A cast cap closes the back of a robot's elbow, and fitters take it off to reach a motor. The joint between the two castings must keep out dust and oil mist.
- Datum: on the elbow's face, midway across and level with the elbow's pivot axis; y across, z up.
- Both faces share an outline of two R55 half-circles, about (0, 25) and (0, −24), joined by straight sides.
- The metal to seal on is 4.5 wide all round, with round lands of at least Ø11 at the screws.
- Six M4 screws: (±40, 51), (±45, −38), (0, 73), (0, −72).
- The faces are milled flat and then painted outside.
- It should survive several openings. Yearly need: 300.

Oil mist points to nitrile rubber. The screws are up to about 90 mm apart, and a cast cap bends a little between them, so the seal has to follow. I take 1 mm sheet and let the screws squeeze it to 0.8. That is 20 per cent: enough to fill the gap, and little enough for the rubber to recover when the cap is opened.

The strip is as wide as the metal, 4.5 mm, so no edge hangs inside where it could be pinched. At each screw it widens to an ear of Ø11 round a Ø4.5 hole. That leaves 3.25 mm of rubber inside the hole, so mist can't creep in along the thread. The ears also hold the gasket in place while the cap goes on.

A laser cuts it from sheet. A cutting die would be one more tool to keep for 300 pieces.

The part in FreeCAD (millimetres):

```python
"""Cap gasket, lying flat: x here is the brief's y, and y is its z. The thickness goes up from z = 0."""

import FreeCAD as App
import Part
from FreeCAD import Vector
from math import atan2, degrees

UP = Vector(0, 0, 1)
WALL = 4.5
GASKET = 1
CLEAR = {2.5: 2.9, 3: 3.4, 4: 4.5, 5: 5.5, 6: 6.6, 8: 9}
CAP_ROWS = [(-57, -79, 80, 55), (-65, -72, 73, 53.5), (-75, -61, 61, 50), (-84, -47, 47, 43), (-91, -32, 32, 31), (-96, -17, 17, 16)]
CAP_SCREWS = [(s * y, z) for s in (-1, 1) for y, z in ((40, 51), (45, -38))] + [(0, 73), (0, -72)]


def stadium(low, high, r):
    bottom, top = low + r, high - r
    return Part.Face(Part.Wire([
        Part.Arc(Vector(-r, bottom, 0), Vector(0, low, 0), Vector(r, bottom, 0)).toShape(),
        Part.LineSegment(Vector(r, bottom, 0), Vector(r, top, 0)).toShape(),
        Part.Arc(Vector(r, top, 0), Vector(0, high, 0), Vector(-r, top, 0)).toShape(),
        Part.LineSegment(Vector(-r, top, 0), Vector(-r, bottom, 0)).toShape(),
    ]))


def disc(r, x, y):
    """A round at a screw, with its seam turned outwards into the rim."""
    spot = Vector(x, y, 0)
    return Part.makeCylinder(r, GASKET, spot).rotated(spot, UP, degrees(atan2(y, x)))


low, high, r = CAP_ROWS[0][1:]
outline = stadium(low, high, r).extrude(UP * GASKET)
screws = CAP_SCREWS
screw = 4

window = stadium(low + WALL, high - WALL, r - WALL).extrude(UP * GASKET)
window = window.cut([disc(screw + 1.5, x, y) for x, y in screws])

holes = [disc(CLEAR[screw] / 2, x, y) for x, y in screws]

result = outline.cut([window] + holes)
Part.show(result)
```
